On top of a robot's turret stands a lidar, 103 mm across and 72 high. It needs a lit cover over it that leaves its view free. Heights start at the lid it stands on. The lidar's window runs from 20 to 60 mm up, all round, and nothing may touch the lidar itself. The cover carries a ready-made light ring of soft, self-adhesive silicone, 98 mm outside, 90 inside and 14 high, which comes open and is wound on. Two leads, 4.5 and 3 mm thick, must go down unseen to a slot in the lid, 53 to 71 mm behind the lidar's axis. The thicker leaves the lidar astern, 11 mm up, and the thinner leaves the back of the light ring. A split rubber seal shuts the slot round them. Two M3 screws come up through the lid, 90 mm behind the axis and 18 mm apart. It stands in rain and takes a 50 N knock from a hand. The robot mostly drives forwards. Ten a year.

The cover can't rest on the lidar, and any post blocks some view, so a single arm behind carries it. The arm is 26 mm wide and starts 52.7 mm from the axis. It hides about 28 degrees astern, the direction that matters least.

The arm is hollow, with a 16 mm channel for both leads. The ring's lead enters it at the top, the lidar's at the foot. A 50 N knock at the top, 81 mm above the arm's foot, makes 4 N m and about 3 MPa, little for PA12. The foot widens to 34 mm and takes brass inserts for the two screws.

The cap's skirt ends 61 mm up, 1 mm above the window, and is 105 mm inside and 109 outside, so it clears the lidar by 1 mm all round at rest. Above it a 90 mm neck seats the light ring, under a closed top.

That gap is there for a knock from the side. 50 N, 62 mm from the arm's middle, twist it with 3.1 N m; over the 40 mm between foot and skirt that turns the cap by half a degree and, with the bending, moves it about 0.6 mm at the lidar. A skirt 104 mm inside, with a gap of 0.5 mm, would touch it; 1 mm leaves room for the knock.

Cap, neck and hollow arm are one sintered piece, so there is no joint between them for rain to enter. Some still gets into the arm through the leads' openings, behind the ring and at the foot, and runs down to the slot, where the lid's seal must stop it. Moulding it would take several tools for ten a year.

The model, in build123d:

```python
"""Lidar cap. The cap over the lidar with the seat of its light ring, and the arm that carries it and hides the leads.
Drawn in the robot's place: the lid's top lies at z = 617, the lidar's axis at x = -326, y = 0, and +x points astern."""

import math
from build123d import *

BAND_T = 4
LIDAR_X = -326
LIDAR_D = 103
WINDOW_Z, WINDOW_H = 20, 40
LID_TOP = 617
RING_Z, RING_H, RING_D, CAP_TOP, ARM_X, ARM_FOOT_X = 698, 14, 98, 719, -254, -224
ARM_SCREWS = [(-236, -9), (-236, 9)]
ADD = Mode.ADD
CUT = Mode.SUBTRACT
X, Y, Z = Vector(1, 0, 0), Vector(0, 1, 0), Vector(0, 0, 1)
PLAN = Plane.XY
ALONG = Plane.XZ


def sin(degrees):
    return math.sin(math.radians(degrees))


def tan(degrees):
    return math.tan(math.radians(degrees))


def corners(points):
    """Each corner of a polygon: its place, its radius, and the ways back and on."""
    spots = [Vector(p[0], p[1]) for p in points]
    for k, p in enumerate(points):
        yield spots[k], (p[2] if len(p) > 2 else 0), (spots[k - 1] - spots[k]).normalized(), (spots[(k + 1) % len(spots)] - spots[k]).normalized()


def outline(points):
    """A closed wire through corners (u, v) or (u, v, radius)."""
    stops, edges = [], []
    for at, r, back, on in corners(points):
        half = back.get_angle(on) / 2
        run = r / tan(half)
        stops.append((at + back * run, at + (back + on).normalized() * (r / sin(half) - r) if r else None, at + on * run))
    for (start, middle, end), (following, _, _) in zip(stops, stops[1:] + stops[:1]):
        if middle is not None:
            edges.append(Edge.make_three_point_arc(start, middle, end))
        if (following - end).length > 1e-4:
            edges.append(Edge.make_line(end, following))
    return Wire(edges)


def oblong(u0, u1, v0, v1, r=0):
    return [(u0, v0, r), (u1, v0, r), (u1, v1, r), (u0, v1, r)]


def prism(plane, points, low, high):
    return Solid.extrude(Face(plane.offset(low) * outline(points)), plane.z_dir * (high - low))


def pad(plane, points, low, high, mode=ADD):
    """Extrudes a sketch between two heights over its plane."""
    add(prism(plane, points, low, high), mode=mode)


def block(x0, x1, y0, y1, z0, z1, mode=ADD):
    pad(PLAN, oblong(x0, x1, y0, y1), z0, z1, mode)


def bosses(plane, spots, d, low, high, mode=ADD):
    add([Solid.make_cylinder(d / 2, abs(high - low), Plane(plane.from_local_coords((u, v, min(low, high))), plane.x_dir, plane.z_dir)) for u, v in spots], mode=mode)


def holes(plane, spots, d, low, high):
    bosses(plane, spots, d, low, high, CUT)


def turned(profile, mode=ADD, plane=PLAN):
    """Revolves (diameter, height) or (diameter, height, radius) corners about the plane's normal."""
    add(plane * Solid.revolve(Face(Plane.XZ * outline([(p[0] / 2, *p[1:]) for p in profile])), 360, Axis.Z), mode=mode)


def facing(origin, normal, x_dir=None):
    """A frame with its z along the normal."""
    normal = Vector(normal)
    return Plane(Vector(origin), x_dir or (Y if abs(normal.X) > 0.7 else X), normal)


skirt, top, neck, back = LID_TOP + WINDOW_Z + WINDOW_H + 1, RING_Z + RING_H, RING_D - 2 * BAND_T, LIDAR_X + LIDAR_D / 2 + 2
with BuildPart() as cap:
    # The skirt clears the lidar by 1 mm all round, as a knock from the side moves it 0.6
    turned([(LIDAR_D + 2, skirt), (LIDAR_D + 6, skirt), (LIDAR_D + 6, RING_Z, 1.5), (neck, RING_Z), (neck, top), (RING_D - 2, top), (RING_D - 2, top + 3, 1.5), (76, top + 3),
            (74, CAP_TOP, 1), (68, CAP_TOP, 1), (66, top + 4), (0, top + 4), (0, top), (neck - 6, top), (neck - 6, RING_Z - 4), (LIDAR_D + 2, RING_Z - 4)], plane=facing((LIDAR_X, 0, 0), Z))
    # The arm starts within the skirt's wall, 0.2 behind its inner face
    pad(ALONG, [(back - 0.8, LID_TOP), (ARM_X, LID_TOP), (ARM_X, top + 3, 10), (back - 10, top + 3), (back - 10, top), (back - 0.8, top)], -13, 13)
    pad(ALONG, [(back, LID_TOP), (ARM_FOOT_X, LID_TOP), (ARM_FOOT_X, LID_TOP + 21, 11), (back, LID_TOP + 21)], -17, 17)
    pad(ALONG, [(back + 2, LID_TOP), (ARM_X - 2.5, LID_TOP), (ARM_X - 2.5, top - 1, 7), (back - 2, top - 1), (back - 2, RING_Z + 1), (back + 2, RING_Z + 1)], -8, 8, CUT)
    block(back - 2, ARM_X + 6, -8, 8, LID_TOP, LID_TOP + 17, CUT)
    holes(PLAN, ARM_SCREWS, 4, LID_TOP, LID_TOP + 8)

result = cap.part
```
